Three filter levers in a microscope's base swing side by side, and this part carries their pivot and their stop.

- Datum in mm: top of the floor plate z 0, optical axis x 0, y 0.
- Levers: 4 thick, centred on y 144, 158 and 172. They are fitted from above.
- Behind each lever, on its +y side, a wave washer is squeezed to 0.7 and brakes it.
- All turn on one pin, 4 x 40, along y at x 58, z 31.
- A second pin, 3 x 40, at x 46, z 31, runs through a slot in each lever and ends its swing.
- While swinging, the levers reach down to z 13.7.
- Floor plate: 2 thick, 4.5 holes at x 52, y 146 and 170.
- The base's wall is at x 64.
- A finger pushes with 10 N, 21 from the pivot.
- 400 are built a year.

Each lever needs a wall on both sides, so that its washer has something to press against. A block with three slots provides this in one piece. I mill it from 6061 and anodise it.

Each slot is 4.7 mm wide: 4 mm for the lever and 0.7 mm for the squeezed washer. The slots are therefore set 0.35 mm to the rear of the levers' centres. They are open at the top, so the levers drop in before the pins go through. Their floors lie at 8.6 mm, clear of the levers' lowest point at 13.7 mm.

Both pins run through all four walls, which keeps the levers parallel. The holes are 0.03 mm under size and grip the pins. A finger puts 10 × 21 / 12 = 18 N on the stop pin. The pin is held close on both sides of every slot, so it hardly bends.

The block spans x 43 to 62. That encloses both pins and stays 2 mm off the wall. Two M4 threads in its foot take screws from below.

The part in build123d (millimetres):

```python
"""Lever comb. The top of the floor plate is at z = 5 here, so every z is 5 more than in the brief."""

from math import atan2, cos, degrees, radians, sin, tan
from build123d import *

X, Y, Z = Vector(1, 0, 0), Vector(0, 1, 0), Vector(0, 0, 1)
ADD = Mode.ADD
CUT = Mode.SUBTRACT
ARC = "arc"
COARSE = {2: 0.4, 3: 0.5, 4: 0.7, 5: 0.8, 6: 1}
DOVETAIL = tan(radians(30))
FLOOR = 5
LEVERS = (144, 158, 172)
LEVER_PIVOT = (58, 36)
LEVER_STOP = 12
COMB_SCREWS = [(52, 146), (52, 170)]
MOUNT_CONE = 6


def polar(r, angle, centre=(0, 0)):
    return centre[0] + r * cos(radians(angle)), centre[1] + r * sin(radians(angle))


def across(axis, level):
    """The sketch plane across an axis: (y, z) across X, (x, z) across Y, (x, y) across Z."""
    return Plane.YZ.offset(level) if axis.X else Plane.XZ.offset(-level) if axis.Y else Plane.XY.offset(level)


def on(axis, level, *points):
    return [across(axis, level).from_local_coords(tuple(p)) for p in points]


def outline(*points):
    """A face through (u, v); (u, v, r) rounds the corner, (u, v, ARC) lies on an arc."""
    spots, edges = [Vector(p[:2]) for p in points], []
    for k, p in enumerate(points):
        after = (k + 1) % len(points)
        if ARC in p:
            edges.append(Edge.make_three_point_arc(spots[k - 1], spots[k], spots[after]))
        elif ARC not in points[after]:
            edges.append(Edge.make_line(spots[k], spots[after]))
    face = Face(Wire(edges))
    for p, spot in zip(points, spots):
        if p[2:] and p[2] not in (0, ARC):
            face = face.fillet_2d(p[2], [face.vertices().sort_by_distance(spot)[0]])
    return face


def rect(u0, u1, v0, v1, r=0):
    return outline((u0, v0, r), (u1, v0, r), (u1, v1, r), (u0, v1, r))


def slot(a, b, width):
    way, r = degrees(atan2(b[1] - a[1], b[0] - a[0])), width / 2
    return outline(polar(r, way - 90, b), (*polar(r, way, b), ARC), polar(r, way + 90, b),
                   polar(r, way + 90, a), (*polar(-r, way, a), ARC), polar(r, way - 90, a))


def prism(axis, a, b, *faces, mode=ADD, taper=0):
    """Extrudes sketch faces along an axis from a to b."""
    way = axis * (1 if b > a else -1)
    faces = [across(axis, a) * f for f in faces]
    extrude([f if f.normal_at().dot(way) > 0 else -f for f in faces], abs(b - a), taper=taper, mode=mode)


def block(x0, x1, y0, y1, z0, z1, mode=ADD, r=0):
    prism(Z, z0, z1, rect(x0, x1, y0, y1, r), mode=mode)


def hole(d, depth, along, places, kind="drill", pitch=0):
    """Holes that are drilled, sunk, dovetailed, reamed, bored, flat-bottomed or tapped; a tap's pilot goes three pitches further."""
    sizes = [(d, depth), (d - pitch, depth + 3 * pitch)] if pitch else [(d, depth)]
    for size, length in sizes:
        add([Solid.make_cylinder(size / 2, length, Plane(p, z_dir=along)) for p in places], mode=CUT)
    if kind == "sunk":
        add([Solid.make_cone(d, d / 2, d / 2, Plane(p, z_dir=along)) for p in places], mode=CUT)
    if kind == "dovetail":
        add([Solid.make_cone(d / 2 + MOUNT_CONE * DOVETAIL, d / 2, MOUNT_CONE, Plane(p, z_dir=along)) for p in places], mode=CUT)


def dowelled(d, depth, along, places):
    hole(round(d - min(0.03, d / 100), 2), depth, along, places, "ream")


def tapped(d, depth, along, places, pitch=None):
    hole(d, depth, along, places, "tap", pitch or COARSE[d])


with BuildPart() as p:
    (x, z), y0, y1 = LEVER_PIVOT, LEVERS[0] - 5, LEVERS[-1] + 5
    block(43, 62, y0, y1, FLOOR, z + 5)
    prism(X, 43, 62, *[slot((y + 0.35, 16), (y + 0.35, z + 9), 4.7) for y in LEVERS], mode=CUT)
    dowelled(4, y1 - y0, Y, [(x, y0, z)])
    for y, way in ((y0, Y), (y1, -Y)):
        dowelled(3, (y1 - y0) / 2, way, [(x - LEVER_STOP, y, z)])
    tapped(4, 7.5, Z, on(Z, FLOOR, *COMB_SCREWS))

result = p.part
```
